A motor driver on a circuit board loses about 4 W, and the heat must pass from the board's back into an aluminium plate behind it. The plate's face is the datum for depth, the driver's middle for position.

- The board's back stands 10 mm over the plate.
- The plate has a pocket 1 mm deep, 40.3 x 22.3 mm with 5 mm corners, and tapped M3 holes 14.5 mm to each side of the middle.
- A soft insulating pad, 20 x 20 x 2 mm, goes between this part and the board. It should be squeezed to 1.6 mm.
- Nothing but the pad may touch the board's back.
- The part should cost the heat path less than 1 K.
- Dry air up to 45 °C.

Quantity: 200 a year.

The height follows from the stack: 10 mm of gap plus 1 mm of pocket, less 1.6 mm of squeezed pad, leaves 9.4 mm.

I fill the pocket with a solid aluminium block, 40 x 22 mm. Counting only the 20 x 20 mm under the pad, 4 W costs 4 x 0.0094 / (167 x 0.0004) = 0.6 K, so a better conductor is not needed. Thermal paste fills the joint at the bottom, whose edges are chamfered 0.3 mm so that the block seats flat.

Two M3 screws hold it. Their counterbores are 6.5 mm wide and 29 mm apart, which leaves 22.5 mm between them for the 20 mm pad. They are 4 mm deep, so a 3 mm head lies 1 mm under the surface, well clear of the live board.

It is milled in two set-ups and left bare.

CAD program (FreeCAD, mm):

```python
"""Heat block. Stands on thermal paste in a pocket of the aluminium plate, and leads the driver's heat into it.

z = 0 is the pocket's floor, 1 mm under the plate's face, and z points to the board; x = y = 0 is the driver's middle.
"""

import FreeCAD as App
import Part
from FreeCAD import Vector

EDGE = 0.3
CLEAR = {2: 2.4, 2.5: 2.9, 3: 3.4, 4: 4.5, 5: 5.5}
GROOVE_DEEP = 1
BOARD_LIFT = 10
GAP_PAD_FITTED = 1.6
HEAT_L, HEAT_W, HEAT_R, HEAT_T = 40, 22, 5, BOARD_LIFT + GROOVE_DEEP - GAP_PAD_FITTED
HEAT_PITCH = 29
HEAT_COUNTERBORE = (6.5, 4)
HEAT_HOLES = [(s * HEAT_PITCH / 2, 0) for s in (-1, 1)]

block = Part.makeBox(HEAT_L, HEAT_W, HEAT_T, Vector(-HEAT_L / 2, -HEAT_W / 2, 0))
block = block.makeFillet(HEAT_R, [e for e in block.Edges if abs(e.CenterOfMass.z - HEAT_T / 2) < 0.01])
block = block.makeChamfer(EDGE, [e for e in block.Edges if e.CenterOfMass.z < 0.01])
for x, y in HEAT_HOLES:
    hole = Part.makeCylinder(CLEAR[3] / 2, HEAT_T + 2, Vector(x, y, -1))
    counterbore = Part.makeCylinder(HEAT_COUNTERBORE[0] / 2, HEAT_COUNTERBORE[1] + 1,
                                    Vector(x, y, HEAT_T - HEAT_COUNTERBORE[1]))
    block = block.cut(hole.fuse(counterbore))

result = block
Part.show(result)
```
